Where a drone's arm folds, its wires cross from the hub into the arm. They need holding at the hub side, so that the 140 degree swing never pulls on their plugs.

- Seat: a window 26 mm wide and 21 mm high, corner radius 3.2 mm, through a 5 mm aluminium wall. The datum is the window's centre.
- Three motor wires, 3 mm in diameter and 3.1 mm apart in a row, centred 5 mm to the right and 5 mm up.
- Up to two leads of 1.6 mm, 3 mm apart, centred 7.5 mm to the left and 5 mm up.
- The wires have their plugs on already when they are laid in.
- Slack beyond the window takes up the movement; allow a pull of 5 N in all.
- -20 to 45 °C, 720 a year.

Rubber can hold the wires by its own squeeze, so no clamp or screw is needed. I choose EPDM, which stays elastic at -20 °C, cut by laser from 5 mm sheet. The sheet's thickness then fills the depth of the wall, and no mould has to be paid for.

The outline is 26.4 x 21.4 mm, 0.4 mm over the window each way. Pressing it in closes the rubber on the wires. The three motor wires share one slot, 3 mm high and 9.2 mm long; the thin leads share another, 1.6 mm high. Since the plugs are already fitted, a 0.5 mm slit runs from each slot to the top edge, and the wires slip in sideways. The window then narrows the slits but doesn't shut them: together they are 1 mm wide, and the squeeze in width is only 0.4 mm. The gaps left are far too narrow for a wire to slip out, and it is the squeeze in height that pinches the wires. Where only one thin lead is present, its slot stays partly open. Whether the squeeze holds 5 N needs a pull test.

The part in CadQuery (millimetres):

```python
"""Wire grip. Squeezed into the hinge block's window, it pinches the wires, so that folding doesn't pull at their plugs"""

import cadquery as cq

PHASE_WIRE = 3
THIN_WIRE = 1.6
PHASE_PITCH = 3.1
BACK_T = 5
BACK_WINDOW, WINDOW_R = (26, 21), 3.2
GRIP_SQUEEZE, GRIP_SLIT, GRIP_PHASE_Y, GRIP_THIN_Y, GRIP_WIRE_Z = 0.4, 0.5, 5, -7.5, 5

grip = (
    cq.Workplane("XY")
    .box(*(size + GRIP_SQUEEZE for size in BACK_WINDOW), BACK_T, centered=(True, True, False))
    .edges("|Z")
    .fillet(WINDOW_R)
)
for y, span, d in ((GRIP_PHASE_Y, 2 * PHASE_PITCH, PHASE_WIRE), (GRIP_THIN_Y, PHASE_PITCH, THIN_WIRE)):
    at_wires = cq.Workplane("XY").moveTo(y, GRIP_WIRE_Z)
    slot = at_wires.slot2D(span + d, d).extrude(BACK_T)
    slit = at_wires.rect(GRIP_SLIT, BACK_WINDOW[1], centered=(True, False)).extrude(BACK_T)
    grip = grip.cut(slot).cut(slit)

result = grip
```
